The burner of a gas grill tilts on two pivots, one at each side. Each pivot needs a support between the two cross beams of the burner's carriage. One design should serve both sides, so 300 a year.

Datum: the front beam's rear face, at the beams' lower edge. The beams are 30 high there, and the rear beam's front face lies 173.7 behind the datum. The pivot's axis runs sideways, 148.7 behind it and 28 up. The pivot is a shoulder screw 10 across with a shoulder 10 long, screwed into a lug on the burner. The two weldments may stand up to 1 mm off to either side. The burner's floor is 53 up when upright, and its rear dips by about 5 as it tilts. It tilts back by up to 10°. Over the right support, from 83.7 behind the datum rearward, a tongue for the tilting jack is welded under that floor. Its underside is 40.3 up when upright, and it tilts with the burner.

Each support bears up to 900 N. It gets warm, about 80 °C.

With the pivot only 2 mm below the beams' upper edge, a plain bar 30 mm high would be cut open by the bore. I therefore let the top rise to 38 mm around the pivot, which leaves 5 mm of metal over the hole and still clears the burner's floor when it tilts. The jack's tongue on the right is closer: it passes 2.3 mm over the bar when upright and 1.9 mm at the full 10°, so the top can't rise much further.

The rest is a flat bar that fits between the beams and is welded to both. It is laser cut from 7.94 mm stainless 304. On a shoulder 10 mm long this leaves about 2 mm of end play, which covers 1 mm to either side. The bore is drilled to 10.1 in a jig.

Strength isn't the limit. With 900 N at 25 mm from the rear beam, the bar sees 900 × 148.7 × 25 / 173.7 = 19.3 N·m, about 16 MPa at the bore.

The part in OpenSCAD (millimetres):

```openscad
// Pivot bar. x runs through its thickness, y to the rear and z up; the brief's datum lies at y = 526.35, z = 292.

$fn = 96;

BAR = 6.35;
BED = 7.94;
SLIDER_Y = [520, 700];
SLIDER_WAIST = [292, 322];
PIVOT_Y = 675;
PIVOT_Z = 320;

low = SLIDER_WAIST[0];
high = SLIDER_WAIST[1];

function unit(v) = v / norm(v);
function xy(p) = [p[0], p[1]];

// The points of one corner, rounded between its neighbours.
function corner(before, here, after, radius) =
    let (
        back = unit(before - here),
        on = unit(after - here),
        half = acos(back * on) / 2,
        centre = here + unit(back + on) * radius / sin(half),
        from = here + back * radius / tan(half) - centre,
        start = atan2(from[1], from[0]),
        sweep = -sign(cross(back, on)) * (180 - 2 * half),
        steps = ceil($fn * abs(sweep) / 360)
    )
    [for (i = [0 : steps]) centre + radius * [cos(start + sweep * i / steps), sin(start + sweep * i / steps)]];

// A face from its corners, [u, v] or [u, v, radius].
module outline(points) {
    n = len(points);
    polygon([
        for (i = [0 : n - 1])
            let (p = points[i])
            each len(p) > 2
                ? corner(xy(points[(i + n - 1) % n]), xy(p), xy(points[(i + 1) % n]), p[2])
                : [p]
    ]);
}

rotate([90, 0, 90])
    linear_extrude(height = BED)
        difference() {
            outline([
                [SLIDER_Y[0] + BAR, low],
                [SLIDER_Y[1], low],
                [SLIDER_Y[1], high],
                [PIVOT_Y + 14, high, 3],
                [PIVOT_Y + 6, PIVOT_Z + 10, 8],
                [PIVOT_Y - 12, PIVOT_Z + 10, 8],
                [PIVOT_Y - 50, high],
                [SLIDER_Y[0] + BAR, high]
            ]);
            translate([PIVOT_Y, PIVOT_Z])
                circle(d = 10.1);
        }
```
